- Closes the top of a robot's lower corner cover, round a laser scanner that stands up through it.
- Datum: the point where the two outer faces would meet; distances run inward along both faces.
- The cover is 2 mm sheet with a 25 mm outer corner radius. It ends 192.5 mm along each face, at height 241 mm.
- The scanner's axis is 42 mm in from both faces. Its body fits a 61 mm circle and it sees out above height 256.
- Behind lies a wall 57 mm in from each face, with its corner cut off at 45° by 60 mm.
- The cover comes off past the fixed scanner.
- Carries only its own weight; dry hall.
- 80 a year.

Nothing loads this piece, so it only has to fill the opening neatly. It is flat 2 mm DC01, the cover's own gauge, laser-cut and welded inside the cover's upper edge. Equal thickness keeps distortion low when the seam is ground flush.

The outer edge starts 2 mm in from each face, with a 23 mm corner radius, so it fits the inside of the cover. The two legs are 53 mm wide and end 55 mm in, 2 mm before the wall behind; the slanted edge keeps about the same gap.

The scanner passes through a 64 mm round hole. That leaves about 1.5 mm all round, enough to lift the cover off without moving the scanner. At least 8 mm of sheet remains between hole and cover. The sill's top lies at height 241, 15 mm below the scanner's view.

CAD program (CadQuery, mm):

```python
"""Scanner sill.

The origin is the brief's datum at height 239 mm, the sill's underside; z points up.
x and y point outward, so distances inward are negative.
"""

import cadquery as cq

SHEET = 2
SEAM, SEAM_GAP = 193, 1  # from the corner
CORNER_R = 25
LINER_IN, LINER_CUT = 57, 60
SILL_IN = LINER_IN - 2
CORNER_LEG = SEAM - SEAM_GAP / 2
SCANNER_IN = 42
SCANNER_ACROSS = 60

scanner = True

half = [(-CORNER_LEG, -SHEET), (-CORNER_LEG, -SILL_IN), (-LINER_IN - LINER_CUT + 1, -SILL_IN)]
plate = (
    cq.Workplane("XY")
    .polyline([(-SHEET, -SHEET), *half, *[(y, x) for x, y in half[::-1]]])
    .close()
    .extrude(SHEET)
    .edges("|Z")
    .edges(">(1, 1, 0)")
    .fillet(CORNER_R - SHEET)
)
if scanner:
    plate = plate.cut(
        cq.Workplane("XY")
        .center(-SCANNER_IN, -SCANNER_IN)
        .circle((SCANNER_ACROSS + 4) / 2)
        .extrude(SHEET)
    )

result = plate
```
